Under the tower's floor a small shelf carries the oil tank, about 35 kg full. One side of the shelf is fixed to a tower post; the other side has no post and must hang from the floor. Please design that hanger.

Heights are from the floor frame's underside. The floor bar above is 40 wide, centred over the hanger. Two shelf arms, 30 square, run outward with their undersides 427 down. One starts at the post's face, 25 from the post's axis, and I want the other to be the same piece, so its start must lie in the same plane; post and hanger stand on one line. A 30 square tie joins post and hanger at the same height.

Somebody will step on the shelf: reckon with 1.5 kN, 210 out from the hanger's axis. The place is open to salt spray. One per machine, 60 a year.

For the two arms to be identical, the hanger's face must lie 25 mm from its axis, as the post's does. That makes it a 50 mm square section, and a 4 mm wall is ample: the step load gives 1.5 kN × 210 mm / 9,800 mm³ = 32 MPa. Mild steel S235 will do.

At the top, two of its walls cross the 40 mm floor bar and bear on it. The other two stand 1 mm outside the bar's sides, but its lower corners are rounded to 4.5 mm, so the weld has a gap of √(5.5² + 4.5²) − 4.5 = 2.6 mm to bridge. This joint, not the section, is the place to watch.

The length is 432 mm. The arms' undersides are 427 mm down, so the hanger runs 5 mm past them and leaves room for a weld under each joint.

The lower end stays open, so spray that gets in runs out again. The piece is sawn square at both ends from straight stock, without holes.

The model, in OpenSCAD:

```openscad
// Shelf hanger, lying along x about its middle; its top, at the floor frame's underside, is at x = 216.
//
// FLOOR_Z and SHELF_Z are the heights of the floor frame's and the shelf arms' undersides above the ground.

$fn = 96;

CORNER = 1.5;  // outer corner radius of a box section, in walls
POST = [50, 50, 4];  // w, h, wall
FLOOR_Z = 2445;
SHELF_Z = 2018;
length = FLOOR_Z - SHELF_Z + 5;

w = POST[0];
h = POST[1];
wall = POST[2];

module rounded_rectangle(w, h, r) {
    offset(r = r)
        square([w - 2 * r, h - 2 * r], center = true);
}

rotate([90, 0, 90])
    linear_extrude(height = length, center = true)
        difference() {
            rounded_rectangle(w, h, CORNER * wall);
            rounded_rectangle(w - 2 * wall, h - 2 * wall, (CORNER - 1) * wall);
        }
```
